The fingers of a prosthetic hand swing on a fixed Ø4.93 shaft, and something has to keep them at the right distance from the frame's front plate. Measured from that plate's inner face, the end of the fingers' bronze hub, Ø7 outside, stands at 4.7 mm. The shaft has two spanner flats between 1.1 and 4.1 mm, which should not stay exposed. There is Ø16 of free room round the shaft. A 5 kg load can push the fingers sideways with 49 N while they swing through 44°. Yearly need: 600.

A plain ring does this, turned from brass bar. It is 4.6 mm long, which leaves 0.1 mm of end play in the 4.7 mm gap and covers the spanner flats completely. The bore is 5.1 mm, loose on the shaft, because the ring locates nothing radially and needs no reaming.

At Ø9 it overlaps the hub's Ø7 end by 1 mm all round. Inside the 0.2 mm chamfers about 11 mm² of the faces meet, so 49 N presses them with under 5 MPa. Brass cuts cleanly and keeps its length under that load.

The model, in FreeCAD:

```python
"""Finger spacer, drawn along Z from its end at the front plate. The stations (_Y) count from the wrist's axis, not from that plate."""

import FreeCAD as App
import Part
from FreeCAD import Vector

LEAD_IN = 0.2  # chamfer on small turned edges
PLAY = 0.05  # end play at each end of the ring
SIDE_Y = -21.5  # inner face of the front plate
SHAFT_D = 5
FLOAT = 0.1
INDEX_Y = -15
CORE_T = 3
HUB_OUT = (0.3, 0.2)  # the hubs stand out in front and behind, so that turned lengths set the end play
SPACER_D = 9
INDEX_FACE_Y = INDEX_Y - CORE_T / 2

HUB_Y = INDEX_FACE_Y - HUB_OUT[0]
SPACER_L = HUB_Y - SIDE_Y - 2 * PLAY

spacer = Part.makeCylinder(SPACER_D / 2, SPACER_L)
spacer = spacer.cut(Part.makeCylinder((SHAFT_D + FLOAT) / 2, SPACER_L))

rims = [e for e in spacer.Edges if isinstance(e.Curve, Part.Circle)]
result = spacer.makeChamfer(LEAD_IN, rims)
Part.show(result)
```
